This part closes the lower end of a vacuum capacitor's ceramic body and holds its fixed electrode plate.

- Datum: the insulator's end face, a metallised alumina ring 53.5 mm outside and 45 mm inside, with 0.2 mm chamfers.
- The electrode plate is 43 mm across and 4 mm thick. Its back lies 11.7 mm beyond the datum, with a 3 mm chamfer round it. A 21.95 mm stem leaves from the back, through this part.
- Both joints are brazed in an 800 °C furnace. They must be vacuum tight for life, and survive a 450 °C bake.
- Outside is 1 bar, inside is vacuum.
- It lies at the live terminal's potential, and must not touch the plate's rim.
- 3,000 a year.

The hard point is the ceramic joint. Cooling from 800 °C, copper shrinks about 10 × 10⁻⁶ × 780 × 53.5 = 0.4 mm more than alumina, so the part has to yield. I use oxygen-free copper only 0.6 mm thick, which brazes well and gives off little gas.

A cup with a flat lip suits deep drawing. Turned from bar, most of the copper would become chips. The lip is 53.5 mm across and leaves a flat seal about 2.3 mm wide inside the insulator's chamfer.

The wall is 46 mm outside, so the plate's rim has 0.9 mm of room beside it. Near the end it steps in by 1 mm, some 0.4 mm clear of the plate's chamfer. The end is pierced at 22 mm, a 0.05 mm braze fit on the stem. Air pressure puts only 0.1 × 23 / 0.6 = 4 MPa in the wall, and the plate backs the flat end.

CAD program (FreeCAD, mm):

```python
"""Lower collar, drawn upside down: z = 0 is the insulator's end face, and z runs away from the insulator."""

import math

import FreeCAD as App
import Part
from FreeCAD import Vector

INSULATOR_D = 53.5
COLLAR_T = 0.6
LIP_R = 0.6
CROWN_R = 1.8
LOWER_D, LOWER_H, LOWER_KNEE, LOWER_STEP, STEP_R = 46, 12.3, 8.6, 1, 1.2
STEM_D = 22


def rounded(points, radii):
    """The edges of an open polyline with its inner corners rounded."""
    edges = []
    start = points[0]
    for before, corner, after, radius in zip(points, points[1:], points[2:], radii):
        back = (before - corner).normalize()
        ahead = (after - corner).normalize()
        half_turn = (math.pi - back.getAngle(ahead)) / 2
        reach = radius * math.tan(half_turn)
        a = corner + back * reach
        b = corner + ahead * reach
        middle = corner + (back + ahead).normalize() * (radius / math.cos(half_turn) - radius)
        edges.append(Part.LineSegment(start, a).toShape())
        edges.append(Part.Arc(a, middle, b).toShape())
        start = b
    edges.append(Part.LineSegment(start, points[-1]).toShape())
    return edges


def drawn(points, radii, thickness):
    """A deep-drawn shell from the corners of its outside, rim first."""
    outside = [Vector(x, 0, z) for x, z in points]
    ways = [(q - p).normalize() for p, q in zip(outside, outside[1:])]
    lefts = [Vector(-w.z, 0, w.x) for w in ways]

    # the inside lies one thickness to the left, with concentric bends
    inside = [outside[0] + lefts[0] * thickness]
    inside_radii = []
    for i, radius in enumerate(radii):
        n1, n2 = lefts[i], lefts[i + 1]
        inside.append(outside[i + 1] + (n1 + n2) * (thickness / (1 + n1.dot(n2))))
        turns_left = n1.dot(ways[i + 1]) > 0
        inside_radii.append(radius - thickness if turns_left else radius + thickness)
    inside.append(outside[-1] + lefts[-1] * thickness)

    edges = rounded(outside, radii)
    edges.append(Part.LineSegment(outside[-1], inside[-1]).toShape())
    edges += rounded(inside[::-1], inside_radii[::-1])
    edges.append(Part.LineSegment(inside[0], outside[0]).toShape())
    profile = Part.Face(Part.Wire(edges))
    return profile.revolve(Vector(0, 0, 0), Vector(0, 0, 1), 360)


def lower_shell():
    r = LOWER_D / 2
    # the crown ends at the stem hole
    corners = [(INSULATOR_D / 2, COLLAR_T), (r, COLLAR_T), (r, LOWER_KNEE), (r - LOWER_STEP, LOWER_KNEE + LOWER_STEP),
               (r - LOWER_STEP, LOWER_H), (STEM_D / 2, LOWER_H)]
    return drawn(corners, [STEP_R, STEP_R, LIP_R, CROWN_R], COLLAR_T)


result = lower_shell()
Part.show(result)
```
